This part turns a toy fish's drive shaft into the beat of its tail. The shaft stands upright; its top end, 2 mm in diameter with a knurl 2.2 mm over the crests, runs from z = -0.3 to 2.9. A fixed ring lies below at z = -0.7. The tail's lever is a plate between z = 4.2 and 6.2 with a slot 2.7 mm wide that points at a hinge 18 mm behind the shaft, and it must swing 19.5° each way. A housing wall stands 10.2 mm ahead of the shaft's axis and the lever's web 10 mm behind it. Torque reaches 40 mN m, and it must bear 20 N sideways from the slot when the tail is forced. It runs in pool water at 3.4 rev/s, 200,000 a year, and has to go on without a gauge.

A swing of 19.5° at 18 mm needs a throw of 18 x sin 19.5° = 6 mm. I mould hub, arm and pin in one piece of acetal, which slides in water without grease; wear against the lever, also acetal, is to be tested.

The pin is 2.5 mm in diameter and ends at z = 6.4, just through the lever. With 20 N at the plate's middle, 1.4 mm above the arm, it bends to 20 x 1.4 / 1.53 = 18 MPa. The arm is 2 mm thick and reaches 8.3 mm from the axis, inside both limits.

The knurl has to hold for years without splitting the plastic, so the hub is 6.4 mm across, with 2.2 mm of wall round a 1.98 mm bore. The bore is blind: the crank is pressed on until the shaft's end meets its floor, which sets the height and leaves 0.4 mm above the ring. The gate is over the bore's closed end, so that no knit line lies in the stretched wall.

CAD program (CadQuery, mm):

```python
"""Crank. Its hub is thick and closed, so that the press strains it little; the shaft's end meets the bore's floor."""

import cadquery as cq

LEAD = 0.3  # lead-in of bores and spigots
CRANK_R = 6
SHAFT_Z = (-20.2, 2.9)
END_D = 2
KNURL_PRESS = 0.02
CRANK_Z, CRANK_HUB, CRANK_END, CRANK_PIN = (-0.3, 1.8, 3.8, 6.4), 6.4, 4.6, 2.5  # hub's end, arm's two faces, pin's end


def bore(x, y, z0, z1, d):
    return cq.Workplane("XY", origin=(x, y, z0)).circle(d / 2).extrude(z1 - z0)


low, under, top, tip = CRANK_Z
crank = (
    cq.Workplane("XY", origin=(CRANK_R / 2, 0, under))
    .slot2D(CRANK_R + CRANK_END, CRANK_END)
    .extrude(top - under)
    .union(bore(0, 0, low, top, CRANK_HUB))
    .union(bore(CRANK_R, 0, top, tip, CRANK_PIN))
    .faces(">Z")
    .edges()
    .chamfer(0.3)
    .cut(bore(0, 0, low, SHAFT_Z[1], END_D - KNURL_PRESS))
    .faces("<Z")
    .edges(cq.selectors.RadiusNthSelector(0))
    .chamfer(LEAD)
)

result = crank
```
